Please design the air actuator that bends and straightens the index finger's knuckle in a therapy glove. It lies between two rigid frames, each 18 mm long, whose facing ends are 18.3 mm apart when the finger is straight. Each has a closed round seat of 12.8 mm in a 1.6 mm end wall. The cloth that ties the frames lies 9 mm below the axis and is 2 mm thick; it doesn't stretch, and the joint bends to 60°.

Measured from each frame's middle toward the fingertip: at the rear, a 10.6 mm spigot fills the space from 3 to 8 mm and is welded in. At the front, the next actuator's mouth, 10.5 mm in bore, starts at 3 mm and takes a 5 mm lap.

Air is at -70 to +130 kPa. Closing needs 0.1 N m at 100 kPa and 20°; holding straight needs 0.05 N m at full vacuum. It is worn on damp skin. 20,000 a year.

The thrust acts 10 mm above the middle of the cloth, so 0.1 N m needs at least 10 N. Crests of 17 mm clear the cloth by 0.5 mm. With 11.8 mm roots and a 0.65 mm wall the area is 148 mm², which gives 14.8 N at 100 kPa.

Nine folds at 2.5 mm make 22.5 mm when free, 4.2 mm more than the straight gap, so the cloth is taut with the air off.  At an estimated 0.72 N/mm, holding straight costs 3 N of the vacuum's 10.4 N and leaves 0.07 N m.

Each end has a thick 12.6 mm collar with a ramped 13.8 mm bead that snaps through the seat. Beyond the front one a 10.6 mm neck enters the next mouth 0.1 mm tight, for solvent welding.

Polyether TPU, 85 Shore A, stands damp skin. It is injection moulded straight on a ribbed core and blown off, which stretches the roots by nearly a half and needs a trial.

The model, in CadQuery:

```python
"""Index knuckle bellows."""

import math
import cadquery as cq

SPANS = {  # bellows between two holders: length and bend when filled, and folds
    "Index knuckle": (23, 27, 9), "Long knuckle": (32, 35, 11), "Little knuckle": (25, 39, 9), "Thumb knuckle": (20, 12, 8),
    "Short middle": (32, 61, 10), "Long middle": (40, 74, 11), "Short end": (31, 60, 9), "Long end": (35, 58, 11)}
CREST_D, ROOT_D = 17, 11.8  # the roots stretch by under a half as a span is blown off its core
WALL, ROOT_R = 0.65, 0.2  # crests and roots are round on both faces
CREST_R = ROOT_R + WALL  # a shut fold is twice this long
FOLD_PITCH = 2.5  # straight and free; the cloth holds a span a little shorter, and so stays taut
COLLAR_D, COLLAR_BORE, COLLAR_AT = 12.6, ROOT_D - 2 * WALL, 3  # a span's thick end, which fills the holder's seat
BEAD_D, BEAD_AT, BEAD_LAND, BEAD_RAMP = 13.8, 7.3, 0.5, 1.8  # it snaps through the seat and catches behind the end wall
NECK_D, NECK_BORE, LAP = 10.6, 8.6, 5  # the neck runs on into the next span's collar, 0.1 tight, and is solvent welded over LAP
RIBS, RIB_R = (-3, -0.5, 2), 0.8
HOLDER_L = 18
LEAD_IN = 0.3
LEAN = 0.15


def bend_radius(span):
    length, angle, *_ = SPANS[span]
    return length / math.radians(angle)


def span_length(span, filled=True):
    length, _, folds = SPANS[span]
    return length if filled else folds * FOLD_PITCH


def along(span, share, filled=True):
    """The frame so far along a span, seen from the holder before it. A span that isn't filled is straight."""
    if not filled:
        return cq.Location((HOLDER_L / 2 + span_length(span, filled) * share, 0, 0))
    radius = bend_radius(span)
    bend = cq.Location((0, 0, 0), (0, 1, 0), SPANS[span][1] * share)
    return cq.Location((HOLDER_L / 2, 0, -radius)) * bend * cq.Location((0, 0, radius))


def across(span, filled=True):
    return along(span, 1, filled) * cq.Location((HOLDER_L / 2, 0, 0))


def collar():
    """The outline (x, radius) of a span's end, from the bead's ramp out to the first fold."""
    r, bead = COLLAR_D / 2, BEAD_D / 2
    return [(BEAD_AT - BEAD_LAND - BEAD_RAMP, r), (BEAD_AT - BEAD_LAND, bead), (BEAD_AT, bead), (BEAD_AT, r), (HOLDER_L / 2, r)]


def turn(profile):
    """Revolve a closed half profile about the span's axis."""
    return profile.close().revolve(360, (0, 0, 0), (1, 0, 0))


def span_ends(span, air):
    """The faces of a span's inlet and outlet, each in its holder's frame; the last span of a digit is closed."""
    closed, bore, neck, tip = span.endswith("end"), COLLAR_BORE / 2, NECK_D / 2, COLLAR_AT + LAP
    far = [(-x, r) for x, r in collar()[::-1]]
    step = far[-1][0] + COLLAR_D / 2 - neck

    inlet = [(COLLAR_AT, bore), (HOLDER_L / 2, bore)] if air else [(COLLAR_AT, COLLAR_D / 2), *collar()]
    mouth = cq.Workplane("XY").polyline([(COLLAR_AT, 0), *inlet, (HOLDER_L / 2, 0)])

    end = cq.Workplane("XY").moveTo(-HOLDER_L / 2, 0)
    if closed:
        x, r, start = (-COLLAR_AT - COLLAR_D / 2 + bore, bore, [(-HOLDER_L / 2, bore)]) if air else (-COLLAR_AT, COLLAR_D / 2, far)
        for point in [*start, (x - RIB_R, r), (x, r - RIB_R), (x, 0)]:
            end = end.lineTo(*point)
    elif air:
        for point in [(-HOLDER_L / 2, bore), (step - 1.5, bore), (step - 0.5, NECK_BORE / 2), (tip, NECK_BORE / 2 - LEAN), (tip, 0)]:
            end = end.lineTo(*point)
    else:
        for point in [*far, (step, neck), (RIBS[0] - RIB_R, neck)]:
            end = end.lineTo(*point)
        for x, to in zip(RIBS, [x - RIB_R for x in RIBS[1:]] + [tip - 2 * LEAD_IN]):
            end = end.threePointArc((x, neck + RIB_R), (x + RIB_R, neck)).lineTo(to, neck)
        end = end.lineTo(tip, neck - LEAD_IN).lineTo(tip, 0)

    # both are left open towards the folds
    return turn(mouth).faces("not >X").vals(), turn(end).faces("not <X").vals()


def bellows_body(span, air=False, filled=True):
    """A span's outside, or the air in it: each crest and root is revolved, and a flank runs from it to the next."""
    folds, wall = SPANS[span][2], WALL * air
    root, crest = (ROOT_D / 2 + ROOT_R, -ROOT_R - wall), (CREST_D / 2 - CREST_R, CREST_R - wall)  # radius to the centre, and of the round
    foot, half = root if air else (COLLAR_D / 2 + ROOT_R, -ROOT_R), span_length(span, filled) / folds / 2
    rounds = [foot, *[crest, root] * (folds - 1), crest, foot]
    slopes = [math.atan2(b[0] - a[0], half) + math.asin((b[1] - a[1]) / math.hypot(b[0] - a[0], half)) for a, b in zip(rounds, rounds[1:])]
    faces, rims = [], []
    for k, ((centre, radius), before, after) in enumerate(zip(rounds, [0, *slopes], [*slopes, 0])):
        frame = along(span, k / 2 / folds, filled)
        first, middle, last = [(-radius * math.sin(a), centre + radius * math.cos(a)) for a in (before, (before + after) / 2, after)]
        profile = cq.Workplane("XY").moveTo(first[0], 0).lineTo(*first).threePointArc(middle, last).lineTo(last[0], 0)
        faces.append(turn(profile).faces("%TORUS").val().moved(frame))
        for x, y in (first, last):
            rims.append(cq.Workplane("YZ", origin=(x, 0, 0)).circle(y).edges().val().moved(frame))
    faces += [cq.Face.makeRuledSurface(a, b) for a, b in zip(rims[1::2], rims[2::2])]
    for frame, end in zip((cq.Location(), across(span, filled)), span_ends(span, air)):
        faces += [face.moved(frame) for face in end]
    return cq.Solid.makeSolid(cq.Shell.makeShell(faces))


span = "Index knuckle"
filled = True

# A span is straight when free (filled=False); the air stretches and bends it to the shape that it has in the fist.
outside, air = bellows_body(span, False, filled), bellows_body(span, True, filled)
bellows = cq.Workplane(obj=outside).cut(cq.Workplane(obj=air), clean=False)

result = bellows
```
